Behind a robot's base, a sheet-metal box slips over a cast collar, and the slot above the collar must be closed so that dust stays inside. Take the collar's flat top as datum: it is 182 mm wide and 12 mm deep in the direction in which the box slides on. Over the middle 142 mm the box's ceiling is 7.5 mm above it; to both sides, folded flanges bring the ceiling down to 6 mm, and the box's side walls are 183 mm apart. The air inside is under slight suction, the box comes off only for repairs, and 300 seals are used a year.

The slot has two heights, so one plain strip would be squeezed too little in the middle or too much at the sides. The seal is a stepped strip of sponge: 10.5 mm high over the middle 142 mm and 9 mm high out to the full 183 mm.

Both heights are 3 mm more than their gap. That squeezes the sponge by 29% in the middle and 33% under the flanges, enough to take up the unevenness of bent sheet without pushing the box up.

The step is simple to make if the strip stands on edge. Its outline is laser-cut from 8 mm sheet, and the sheet's thickness becomes the depth along the collar, well inside the 12 mm available. The full width just meets both side walls, so no hole is left at the ends. The strip is glued to the collar before the box slides on, and its ends are pressed down as the flanges pass over them; a loose strip would be pushed off.

CAD program (CadQuery, mm):

```python
"""Box seal, drawn lying flat: x runs across the collar, y up from the strip's underside, and z along the collar's depth."""

import cadquery as cq

SHEET_T = 1.5
BLOCK_HALF = 93
COLLAR_TOP = 147
BOX_Z = (10, 156)
BOX_FLANGE = 22
SEAL_T, SEAL_SQUEEZE = 8, (1.8, 1.2)  # sponge between the collar and the box's ceiling (SHELF_Z), and how far each presses it in

SHELF_Z = BOX_Z[1] - SHEET_T


def box_seal():  # stepped under the box's top flanges
    height = SHELF_Z - COLLAR_TOP + sum(SEAL_SQUEEZE)
    strip = cq.Workplane("XY").box(
        2 * (BLOCK_HALF - SHEET_T), height - SHEET_T, SEAL_T, centered=(True, False, False)
    )
    step = cq.Workplane("XY").box(
        2 * (BLOCK_HALF - BOX_FLANGE), height, SEAL_T, centered=(True, False, False)
    )
    return strip.union(step)


result = box_seal()
```
